- Carries the crawler's weight on the lower run of a rubber track; four per machine, 240 a year.
- Axle centre 55 mm above the track's inner face.
- Guide lugs on the track pass under the middle of the roller: 52 mm across both rows, 26 mm high.
- The frame is 88 mm wide inside, and 3 mm at each end is taken by seal shields.
- Two 6004 bearings (20 × 42 × 12) stand on a fixed axle, inner rings 42 mm apart, each with a 42 × 7 mm mud seal outside it.
- Worst load 2.4 kN, when half the loaded machine rests on one roller.
- Always in grit and water.

The lugs give the roller its shape: two rims with a waist between them. The rims are 110 mm across and 13 wide. The waist is 56 mm long and 54 mm in diameter, so the lugs have 2 mm to spare at each side and at their tips.

It is turned in one piece from C45. Two separate wheels on a tube would need welding and truing.

At 82 mm overall it leaves the shields their room. Each end has a 41.98 mm seat, 20 mm deep, for a bearing and its seal together. Between the seats the bore is 36 mm, which gives the outer rings a shoulder. The seats reach 7 mm in under the waist, where the wall is thinnest at 6 mm, and that is ample for 2.4 kN.

The part in FreeCAD (millimetres):

```python
"""Roller."""

import FreeCAD as App
import Part
from FreeCAD import Vector

LEAD_IN = 0.8
BEARING_GRIP = 0.02


class Hub:
    """What a wheel turns on: its bearings and seals, and the width of its fork."""
    def __init__(self, bearing, seal, span):
        self.bearing = bearing
        self.seal = seal
        self.span = span

    @property
    def half(self):
        return self.span / 2 - WHEEL_END_GAP

    @property
    def seat(self):
        return self.bearing[2] + self.seal[2] + 1


GUIDE_TO = 26
BEAM_W = 100
BEAM_T = 6
BEAM_INSIDE = BEAM_W - 2 * BEAM_T
ROLLER_R = 55
WHEEL_HUB_D = 54
ROLLER_WAIST = 2 * GUIDE_TO + 4
WHEEL_END_GAP = 3
ROLLER_HUB = Hub((20, 42, 12), (25, 42, 7), BEAM_INSIDE)  # 6004, in a hub full of grease


def stepped(start, outside, inside):
    """The half section of a turned piece on Z: steps (diameter, end) from start, every outer corner chamfered."""
    def run(steps):
        ends = [start] + [z for _, z in steps]
        return [Vector(d / 2, 0, z) for (d, _), pair in zip(steps, zip(ends, ends[1:])) for z in pair]

    ring, points = run(outside) + run(inside)[::-1], []
    for a, b, c in zip(ring[-1:] + ring, ring, ring[1:] + ring[:1]):
        u, v = a - b, c - b
        if u.cross(v).y < 0:
            points.append(b)
        else:
            points += [b + w.normalize() * LEAD_IN for w in (u, v)]
    return Part.Face(Part.makePolygon(points + points[:1]))


def wheel_bore(hub):
    seat_d = hub.bearing[1] - BEARING_GRIP
    return [(seat_d, hub.seat - hub.half), (hub.bearing[1] - 6, hub.half - hub.seat), (seat_d, hub.half)]


half = ROLLER_HUB.half
section = stepped(
    -half,
    [(2 * ROLLER_R, -ROLLER_WAIST / 2), (WHEEL_HUB_D, ROLLER_WAIST / 2), (2 * ROLLER_R, half)],
    wheel_bore(ROLLER_HUB),
)

result = section.revolve(Vector(0, 0, 0), Vector(0, 0, 1), 360)
Part.show(result)
```
